A small animated figure perches on a computer screen; this is the fixed half of its mount. Datum: middle of the figure's soles, y to the back, z up, in mm.

- Screen edges 4 to 18 thick. Reach at most 25 down the front; the picture behind must stay visible.
- Figure: 4 mm socket with a flat 1.5 behind centre, up to z 2.6; then a 2.75 bore, and an O-ring at z 3.5 to 5 that grips a 2.6 tip. Ceiling at z 5.4.
- Rear jaw: 2 mm hinge pin at y 6.3, z −7; lugs 20 wide overall, radius 2.2; swings back 90°. Its nose presses the screen forward at z −15 to −19.5 with 8 to 16 N.
- Jaw spring: coil between the lugs; one leg, 7.6 off centre, always presses down at y −5, z −3.6, with up to 13 N.
- A finger pushes the figure forward with 1.6 N at z 17.
- 50,000 a year.

The part must be clear and carry a spring for good, so I mould it in polycarbonate. It is drawn sideways from its middle; a slide from above forms the peg, the ribs and the gap for the jaw.

The front plate is 2 mm thick and ends about 20 mm below the screen's edge. It touches the screen at a bead near the top and below a 1 mm step, and the jaw presses between the two, so the plate can't rock. At most, 16 N acts 9 mm below the platform: about 11 MPa at the plate's root, low for a lasting load. The inside of that bend has a 1.5 mm radius.

The platform is 2.4 mm thick. Two tall ribs carry the soles 4.8 mm above it, which lets the spring's leg pass under the figure to a low rib of its own. The peg is 3.85 mm with a flat, so the figure faces forward, and ends in the 2.6 mm tip for the ring. A ledge near the hinge stops thick screens.

The model, in build123d:

```python
"""Clip."""

from math import cos, radians, sin, tan
from build123d import *

RIB = 1.0
DRAFT = 0.7  # degrees
RUN_PLAY, MOULDED_PLAY, END_PLAY = 0.1, 0.15, 0.15  # steel in a moulding, one moulding in another, along an axle
SOCKET_D = 4
SOCKET_FLAT = 1.5
SOCKET_DEEP = 2.6
PEG_TIP_D, PEG_TOP_Z = 2.6, 5.25
CLIP_WIDE, CLIP_WALL, CLIP_FRONT_Y, CLIP_TOP_Z, CLIP_HANG = 22.4, 2, -11, -4.8, 22
CLIP_STEP_Z, CLIP_STEP_HIGH, CLIP_STEP = -18.6, 2, 1
CLIP_RIB_X, CLIP_RIB_THICK, CLIP_EDGE_RIB_HIGH = 4.4, 1.5, 2.4
CLIP_BEAD_Z, CLIP_BEAD_HIGH, CLIP_LEDGE_Y = -9.6, 1.2, (0.4, 1.9)  # a bead level with the step, and a ledge on which thick edges land
CLIP_PLATFORM, CLIP_BEND_R = 2.4, 1.5  # the platform's thickness, and the inside of its bend into the front plate
CLIP_CORNER_R, CLIP_ROOT_R = 1, 2  # inside corners that bear the spring for good
KNUCKLE_Y, KNUCKLE_R, KNUCKLE_SPAN = 6.3, 2.2, 24
KNUCKLE_Z = CLIP_TOP_Z - KNUCKLE_R
CLIP_PIN_D = 2
JAW_LUGS = 20
CLIP_SPRING_WIRE = 1.1
CLIP_SPRING_R = 3.4
CLIP_SPRING_KNEE_R = 3.7
CLIP_SPRING_LEG = 6.5
JAW_LEG_WAY, LEG_SPREAD = -90, 85  # the spring's legs in the shut clip: one points down the jaw's back, the other along the platform
LEG_SEAT_LONG, LEG_OVERHANG = 1.2, 0.5  # they bear only near their tips, far from the hinge


def polar(centre, radius, angle):
    return centre[0] + radius * cos(radians(angle)), centre[1] + radius * sin(radians(angle))


def stud(start, way, d, long, taper=DRAFT, mode=Mode.ADD):
    """A round boss or hole of diameter d at start. It narrows along way; with a negative taper it widens."""
    with Locations(Plane(start, z_dir=way)):
        if taper:
            Cone(d / 2, d / 2 - long * tan(radians(taper)), long, align=(Align.CENTER, Align.CENTER, Align.MIN), mode=mode)
        else:
            Cylinder(d / 2, long, align=(Align.CENTER, Align.CENTER, Align.MIN), mode=mode)


def drawn(axis, outline, start, end, taper=DRAFT):
    """An outline, in (y, z), (x, z) or (x, y), drawn along X, Y or Z from start to end, where it is narrower by its draft."""
    plane, sense = {"X": (Plane.YZ, 1), "Y": (Plane.XZ, -1), "Z": (Plane.XY, 1)}[axis]
    with BuildPart() as bar:
        extrude(outline, amount=abs(end - start), dir=(0, 0, 1))
        if taper:
            draft(bar.faces().sort_by(Axis.Z)[1:-1], Plane.XY, taper)
        if (end - start) * sense < 0:
            mirror(about=Plane.XY, mode=Mode.REPLACE)
    return plane.offset(start * sense) * bar.part


def polygon(corners, radius=0):
    turning = sum(a[0] * b[1] - a[1] * b[0] for a, b in zip(corners, [*corners[1:], corners[0]]))
    with BuildSketch() as outline:
        Polygon(*(corners if turning > 0 else corners[::-1]), align=None)
        if radius:
            fillet(outline.vertices(), radius)
    return outline.sketch


def oblong(across, up, radius=0):
    return polygon([(across[0], up[0]), (across[1], up[0]), (across[1], up[1]), (across[0], up[1])], radius)


def about(middle, size):
    return middle - size / 2, middle + size / 2


def flatted(d, flat):
    """A round peg with a flat on its +y side."""
    with BuildSketch() as outline:
        Circle(d / 2)
        with Locations((0, flat)):
            Rectangle(d, d, align=(Align.CENTER, Align.MIN), mode=Mode.SUBTRACT)
    return outline.sketch


def lead_in(mouth, way, d, size=0.2):
    """A chamfer at the mouth of a hole."""
    stud(mouth, way, d + 2 * size, size * 1.5, 45, Mode.SUBTRACT)


CLIP_UNDER_Z = CLIP_TOP_Z - CLIP_PLATFORM
CLIP_LEDGE_Z = KNUCKLE_Z - KNUCKLE_R - 2 * RUN_PLAY  # under all that moves
CLIP_FACE_Y = CLIP_FRONT_Y + CLIP_WALL + CLIP_STEP  # bead and step bear on the monitor's front
KNUCKLE_AT, KNUCKLE_GAP = (KNUCKLE_Y, KNUCKLE_Z), JAW_LUGS + 2 * END_PLAY
COIL_AT = polar(KNUCKLE_AT, CLIP_SPRING_R - (CLIP_SPRING_WIRE + CLIP_PIN_D) / 2, 45)  # the legs press the coil against the rivet
LEG_REACH = CLIP_SPRING_R + CLIP_SPRING_KNEE_R + CLIP_SPRING_LEG


def leg_seat(way, side, proud=0):
    """The section (y, z) of a low rib under the spring's leg that points along way, and passes the coil's axis on its left (1) or right (-1)."""
    end, top = LEG_REACH - LEG_OVERHANG, CLIP_SPRING_KNEE_R - CLIP_SPRING_WIRE / 2 + proud
    start, foot = end - LEG_SEAT_LONG, top - CLIP_RIB_THICK
    return Pos(*COIL_AT) * Rot(0, 0, way) * polygon([(along, side * out) for along, out in ((start - RIB, foot), (start, top), (end, top), (end + RIB, foot))])


def knuckle_gap(top_z):
    return drawn("Z", oblong(about(0, KNUCKLE_GAP), (CLIP_LEDGE_Y[1], KNUCKLE_Y + 2 * KNUCKLE_R), CLIP_CORNER_R), CLIP_LEDGE_Z, top_z, -DRAFT)


inner_y, end_z, step_z = CLIP_FRONT_Y + CLIP_WALL, CLIP_TOP_Z - CLIP_HANG, CLIP_STEP_Z - CLIP_STEP_HIGH
with BuildSketch() as profile:
    add(polygon([(KNUCKLE_Y - KNUCKLE_R, CLIP_TOP_Z), (CLIP_FRONT_Y, CLIP_TOP_Z), (CLIP_FRONT_Y, CLIP_STEP_Z), (CLIP_FRONT_Y + CLIP_STEP, step_z), (CLIP_FRONT_Y + CLIP_STEP, end_z), (CLIP_FACE_Y, end_z),
                 (CLIP_FACE_Y, step_z + 0.4), (inner_y, CLIP_STEP_Z + 0.4), (inner_y, CLIP_UNDER_Z), (KNUCKLE_Y - KNUCKLE_R, CLIP_UNDER_Z)]))
    fillet([v for v in profile.vertices() if v.X < inner_y - 0.1 and v.Y > CLIP_UNDER_Z or v.Y < step_z - 0.1], 0.6)
    fillet(profile.vertices().sort_by_distance((inner_y, CLIP_UNDER_Z, 0))[0], CLIP_BEND_R)
    add(polygon([(inner_y, CLIP_BEAD_Z), (CLIP_FACE_Y, CLIP_BEAD_Z), (CLIP_FACE_Y, CLIP_BEAD_Z - CLIP_BEAD_HIGH), (inner_y, CLIP_BEAD_Z - CLIP_BEAD_HIGH - CLIP_STEP)]))
    add(oblong((CLIP_LEDGE_Y[0], KNUCKLE_Y - KNUCKLE_R), (CLIP_LEDGE_Z, CLIP_UNDER_Z)))
    fillet(profile.vertices().sort_by_distance((CLIP_LEDGE_Y[0], CLIP_UNDER_Z, 0))[0], CLIP_ROOT_R)
with BuildSketch() as knuckle:
    add(oblong((CLIP_LEDGE_Y[0] + 0.2, KNUCKLE_Y + KNUCKLE_R), about(KNUCKLE_Z, 2 * KNUCKLE_R)))
    fillet(knuckle.vertices().group_by(Axis.X)[-1].sort_by(Axis.Y)[-1], KNUCKLE_R + 0.3)
end_y = CLIP_LEDGE_Y[1] - 0.2  # the ribs run on over the roots of the knuckles
with BuildPart() as ribs:
    for x, high in ((CLIP_RIB_X, -CLIP_TOP_Z), (CLIP_WIDE / 2 - CLIP_RIB_THICK / 2 - 0.2, CLIP_EDGE_RIB_HIGH)):
        with BuildSketch() as hump:
            add(oblong((inner_y, end_y), (CLIP_UNDER_Z - high, CLIP_TOP_Z + high), 0.9 * high))
        add(drawn("X", hump.sketch, x - CLIP_RIB_THICK, x + CLIP_RIB_THICK, 0) & drawn("Z", oblong(about(x, CLIP_RIB_THICK), (inner_y - 1, end_y + 1)), CLIP_TOP_Z - 0.4, 1))
with BuildPart() as clip:
    add(drawn("X", profile.sketch, 0, CLIP_WIDE / 2))
    add(drawn("X", knuckle.sketch, KNUCKLE_GAP / 2, KNUCKLE_SPAN / 2, 0))
    add(ribs.part)
    add(drawn("X", leg_seat(JAW_LEG_WAY - LEG_SPREAD, -1), CLIP_RIB_X, CLIP_WIDE / 2 - CLIP_RIB_THICK, 0))
    stud((0, *KNUCKLE_AT), (1, 0, 0), CLIP_PIN_D + RUN_PLAY, KNUCKLE_SPAN, 0, Mode.SUBTRACT)
    lead_in((KNUCKLE_SPAN / 2, *KNUCKLE_AT), (-1, 0, 0), CLIP_PIN_D)
    mirror(about=Plane.YZ)
    add(knuckle_gap(0), mode=Mode.SUBTRACT)
    add(drawn("Z", flatted(SOCKET_D, SOCKET_FLAT), CLIP_TOP_Z - 0.3, -0.2))
    add(drawn("Z", flatted(SOCKET_D - MOULDED_PLAY, SOCKET_FLAT - MOULDED_PLAY / 2), -0.2, SOCKET_DEEP - 0.2, 0))
    stud((0, 0, PEG_TOP_Z), (0, 0, -1), PEG_TIP_D, PEG_TOP_Z, 0)
    chamfer(clip.edges().group_by(Axis.Z)[-1], 0.35)

result = clip.part
```
